- Removable rear wall of an oven's cabinet.
- Datum: cabinet's left side seen from the front, and the bench (x, z).
- It bears on flat rims: x 0–20 and 790–810, z 26–48 and 684–746. M4 threads: six each at z = 38.5 and 693.5 (x = 42.5 to 767.5), five each at x = 9 and 801 (z = 72 to 660). Air slots above z = 709 stay open.
- Two 35 mm air tubes pass through at (478, 124) and (478, 592), in membrane grommets for 45 mm holes. A guard over each needs M4 threads 38.5 mm to either side.
- An 84 mm motor at (478, 366) ends 5 mm inside. It needs air; fingers stay out.
- The electrics, x 1–144, need an outlet high up.
- Hands reach breaker, reset button and cord gland at x 62–98, z 66–247. These sit in a fixed panel 6 mm inside, x 1–144, z 53–269, which keeps fingers off the live parts.
- An earth lead from the electrics plugs onto the cover's inner face at (45, 440).
- Our tumbler takes 300 mm at most. 1,500 a year.

The rims that this cover bears on lie in one plane, so it is a flat sheet without folds: 806 × 674 mm of 1 mm DC01 steel, turret punched and powder coated. Its top edge is at z = 703, 6 mm below the air slots. Flat sheet this thin gets its stiffness from the rims, and the 22 screws, at most 147 mm apart along each edge, hold it to them.

The motor breathes through 84 slots of 30 × 3 mm. Warm air from the electrics leaves by 13 slots of 60 × 5 mm, centred at z = 609. Both widths keep a finger out. Clinch nuts beside the two 45 mm tube holes take the guards' screws. Coated sheet can't count on its screws for an earth, so a 6.3 mm tab, a separate piece, is welded inside at (45, 440) before coating, and its blade is masked.

The opening for the breaker and its neighbours is 91 × 194 mm, which leaves about 28 mm for fingers on each side of the breaker.

Hands pass the edges of this opening, and raw from the punch these can cut. The sheet is too long for the tumbler, 806 mm against 300 mm. So before coating, the edges of the opening, the outline and the tube holes are broken by about 0.2 mm on both faces with a hand deburring tool. The price is handwork: about 3.8 m of edge on each face of every cover.

The part in CadQuery (millimetres):

```python
"""Rear cover."""

import cadquery as cq

T = 1
CLINCH = {3: (4.2, 6.3, 1.5), 4: (5.4, 7.9, 2)}  # clinch nuts by thread: hole, body, height
WIDTH = 810
DEPTH = 618
AXIS_X, AXIS_Z = 478, 366  # middle of chamber and fan
COVER_W, COVER_H, COVER_PITCH_X, COVER_PITCH_Z, COVER_ROW = 806, 674, 145, 147, 327.5
GUARD_SPAN = 77
POWER_X = 80
POWER_Z = 159
POWER_W = 91
POWER_H = 194
EXHAUST_UP = 226
INLET_UP = -242
TUBE_HOLE = 45
PM = (-1, 1)


def at(x=0, z=0):
    """An upright workplane on the cover's inner face; the sheet lies on its negative side."""
    return cq.Workplane("XZ", origin=(x, DEPTH, z))


COVER_TOP, COVER_LOW = ([(WIDTH / 2 + (i - 2.5) * COVER_PITCH_X, AXIS_Z + s * COVER_ROW) for i in range(6)] for s in (1, -1))
COVER_SIDES = [(x, AXIS_Z + (i - 2) * COVER_PITCH_Z) for x in (9, WIDTH - 9) for i in range(5)]
COVER_SCREWS = COVER_TOP + COVER_SIDES + COVER_LOW
GUARDS = [(AXIS_X, AXIS_Z + up) for up in (EXHAUST_UP, INLET_UP)]
GUARD_SCREWS = [(x + s * GUARD_SPAN / 2, z) for x, z in GUARDS for s in PM]


def holes(places, d):
    return at().pushPoints(places).circle(d / 2).extrude(-T)


# Before coating, the edges of opening, outline and tube holes are broken by 0.2 on both faces, by hand
cover = (
    at(WIDTH / 2, AXIS_Z).rect(COVER_W, COVER_H).extrude(-T)
    .cut(at(AXIS_X, AXIS_Z).rarray(33, 6, 4, 21).slot2D(30, 3).extrude(-T))
    .cut(at(78, 609).rarray(1, 10, 1, 13).slot2D(60, 5).extrude(-T))
    .cut(at(POWER_X, POWER_Z).rect(POWER_W, POWER_H).extrude(-T).edges("|Y").fillet(4))
    .cut(holes(COVER_SCREWS, 4.5))
    .cut(holes(GUARDS, TUBE_HOLE))
    .cut(holes(GUARD_SCREWS, CLINCH[4][0]))
)

result = cover
```
